Twelve glass chips are loaded on the bench, carried into a PCR instrument and thermally cycled on this part. Each chip is 16 x 32 x 4 mm, with one corner cut by 4 mm, and must go in only one way round. Chip centres lie at x ±9, ±27 and ±45, y ±22 mm from the middle; the second row is turned by half a turn. The part lies on a flat heated plate, 128 x 84 mm, over two 4 mm cone-tipped pins at (59, 26) and (-59, 18) that rise 4.5 mm. Chip tops must stand 5 mm above the plate, clear of everything but two 8 mm lifting knobs, held by M3 countersunk screws from below at x ±63. Temperatures run from 4 to 100 °C, and heat must pass quickly. It is steamed at 121 °C. Room: 140 x 90 mm. Yearly number: 200.

Heat has to cross this part twice in every cycle, so it is aluminium and thin: 136 x 84 x 3 mm, with only 1 mm under the chips. Anodising protects it from wear and steam.

The pockets are milled 2 mm deep, so chips stand 2 mm proud. They are 0.3 mm larger than the chip, with a 0.5 mm chamfer as a lead-in, and copy the cut corner so that a reversed chip will not seat. A 10 mm slot along each column lets fingers take a chip by its ends.

One pin hole is 4.1 mm and locates; the other is 4.4 mm and takes up tolerance and expansion. Both are countersunk below to find the pins. As the pins sit at 26 and 18 mm, the carrier cannot go on backwards. The knob screws are sunk just below the underside, so it lies flat on the plate.

CAD program (build123d, mm):

```python
"""Carrier. A slot along each pair of pockets lets fingers take a chip by its ends."""

from build123d import *

MODULE_L = 84
CARRIER_W, CARRIER_T, POCKET_FLOOR, CARRIER_PINS, KNOBS = 136, 3, 1, [(59, 26), (-59, 18)], (-63, 63)
FINGER_SLOT = 10
LEAD_IN = 0.5
CHIP = (16, 32, 4)
CHIP_PITCH = 18
CHIP_Y = 22
COLUMNS = [(k - 2.5) * CHIP_PITCH for k in range(6)]
POCKETS = [Rot(0, 0, turn) * Pos(x, CHIP_Y) for turn in (0, 180) for x in COLUMNS]
UP = (0, 0, 1)
DOWN = (0, 0, -1)
RIGHT = (1, 0, 0)
CUT = Mode.SUBTRACT
SUNK_IN = 0.09


def seats(way, level, points=((0, 0),)):
    """Places on a face that looks along way at that level; points give the other two coordinates."""
    k = [abs(v) for v in way].index(1)
    across = RIGHT if k == 2 else Vector(UP).cross(Vector(way))
    return [Plane((*p[:k], level, *p[k:]), across, way).location for p in points]


def row(values, v=0):
    return [(u, v) for u in values]


def countersunk(places, depth, below=SUNK_IN):
    """Seats of ISO 10642 M3 screws."""
    with Locations(*places):
        CounterSinkHole(1.7, 1.12 * 3 + below, depth, 90)


def chip_outline(play=0):
    with BuildSketch() as outline:
        Rectangle(CHIP[0], CHIP[1])
        chamfer(outline.vertices().group_by(Axis.Y)[-1].sort_by(Axis.X)[-1], 4)  # the key
        fillet(outline.vertices(), 2)
        if play:
            offset(amount=play)
    return outline.sketch


pocket = chip_outline(0.15)
with BuildPart() as carrier:
    with BuildSketch():
        RectangleRounded(CARRIER_W, MODULE_L, 4)
    extrude(amount=CARRIER_T)
    with BuildSketch(Plane.XY.offset(POCKET_FLOOR)):
        with Locations(*POCKETS):
            add(pocket)
        with Locations(*row(COLUMNS)):
            Rectangle(FINGER_SLOT, MODULE_L)
    extrude(amount=CARRIER_T, mode=CUT)
    chamfer(carrier.edges().group_by(Axis.Z)[-1], LEAD_IN)
    for pin, d in zip(seats(DOWN, 0, CARRIER_PINS), (4.1, 4.4)):
        with Locations(pin):
            CounterSinkHole(d / 2, 3.75, CARRIER_T, 90)
    countersunk(seats(DOWN, 0, row(KNOBS)), CARRIER_T)

result = carrier.part
```
